This is the frame that closes the top of a palletizer's welded column and carries its head. Origin on the column's turning axis, x to the rear.

- Column inside: x -180 to 190, y ±190, corner radius 18. The frame is welded to it.
- Counterweight, lowered in through the frame: 290 x 268 mm centred on x -15, with slide shoes 64 mm long reaching y ±152. It has 2 mm of side play.
- Two guide bars, 20 mm wide at x -15, from y ±140 to ±165, end in the frame and are welded to it.
- Head: M10 screws at x -145, -80, 38 and 160, y ±167; 8 mm dowels at x -112, y ±167.
- Cables rise at x 58 to 114, y 157 to the far wall.

The head's lift screw pushes down with up to 10 kN at x -236, and the rope sheaves with 3.6 kN at x -130. We need 100 a year, and the head must sit square to the column.

Squareness decides the order of work: a 25 mm S355 plate is laser-cut, welded in, and only then faced by 3 mm, tapped and reamed. The finished 22 mm gives an M10 screw two diameters of thread.

The outline is 369 x 380 mm, which leaves 0.5 mm to the front and rear walls for the spread of bent plate. The corners are cut 18 mm to clear the column's bends.

The opening follows the counterweight and its shoes with 6 mm all round, so 4 remain when the weight leans to one side. Narrow notches locate the guide bars. What is left beside the weight is a 50 mm strip on each side, and the head's screws sit near its middle.

The lift screw pushes down ahead of the frame's front edge and tries to tip the head: 10 kN x 57 mm, held by the rear pair of screws 340 mm back, is under 1 kN each. The cable gap is an open notch to the far edge.

The model, in FreeCAD:

```python
"""Top frame."""

import FreeCAD as App
import Part
from FreeCAD import Vector

MILLED = 3  # taken off pads and flanges, once their frame is welded and stress-relieved
DOWEL = 8


def grid(us, vs):
    return [(u, v) for u in us for v in vs]


def pair(half, middle=0):
    return (middle - half, middle + half)


COLUMN_FRONT = -190
COLUMN_REAR = 200
COLUMN_HALF = 200
COLUMN_WALL = 10
COLUMN_BEND = 18
FRAME_ROOM = 6
TOP_FRAME_T = 25 - MILLED
FRAME_GAP = 0.5  # to the column's front and rear wall, since the brake holds the halves' width to 0.6; the welds bridge it
DUCT_W, DUCT_WALL, DUCT_X = 60, 2, 86  # they keep the cables from the counterweight
HEAD_BOLTS, HEAD_DOWELS = grid((-145, -80, 38, 160), pair(167)), grid((-112,), pair(167))
HEAD_GROMMET = (DUCT_X, 165)
AXLE_X = -130
SHEAVE_R = 115
WEIGHT_X = AXLE_X + SHEAVE_R
WEIGHT_L = 290
WEIGHT_W = 268
GUIDE_BAR = 20
GUIDE_Y = (140, 165)
SHOE_HALF = 32
SHOE_Y = (102, 152)


def upright_edges(shape):
    return [e for e in shape.Edges if e.BoundBox.ZLength > 1]


def rect(us, vs, t, radius=0):
    box = Part.makeBox(us[1] - us[0], vs[1] - vs[0], t, Vector(us[0], vs[0], 0))
    return box.makeFillet(radius, upright_edges(box)) if radius else box


def circles(points, d, t):
    return [Part.makeCylinder(d / 2, t, Vector(x, y, 0)) for x, y in points]


def column_frame(t):
    """Welded across the column, round the counterweight's shaft, with notches that place the guides and the cable ducts."""
    plate = rect((COLUMN_FRONT + COLUMN_WALL + FRAME_GAP, COLUMN_REAR - COLUMN_WALL - FRAME_GAP), pair(COLUMN_HALF - COLUMN_WALL), t)
    plate = plate.makeChamfer(COLUMN_BEND, upright_edges(plate))
    cuts = [
        rect(pair(WEIGHT_L / 2 + FRAME_ROOM, WEIGHT_X), pair(WEIGHT_W / 2 + FRAME_ROOM), t, 10),
        rect(pair(SHOE_HALF + FRAME_ROOM, WEIGHT_X), pair(SHOE_Y[1] + FRAME_ROOM), t, 5),
        rect(pair(GUIDE_BAR / 2 + 0.2, WEIGHT_X), pair(GUIDE_Y[1]), t),
    ]
    cuts += circles(HEAD_BOLTS, 10, t)
    cuts += circles(HEAD_DOWELS, DOWEL, t)
    cuts.append(rect(pair(DUCT_W / 2 - DUCT_WALL, DUCT_X), (HEAD_GROMMET[1] - 8, COLUMN_HALF), t, 2))
    for c in cuts:
        plate = plate.cut(c)
    return plate.removeSplitter()


result = column_frame(TOP_FRAME_T)
Part.show(result)
```
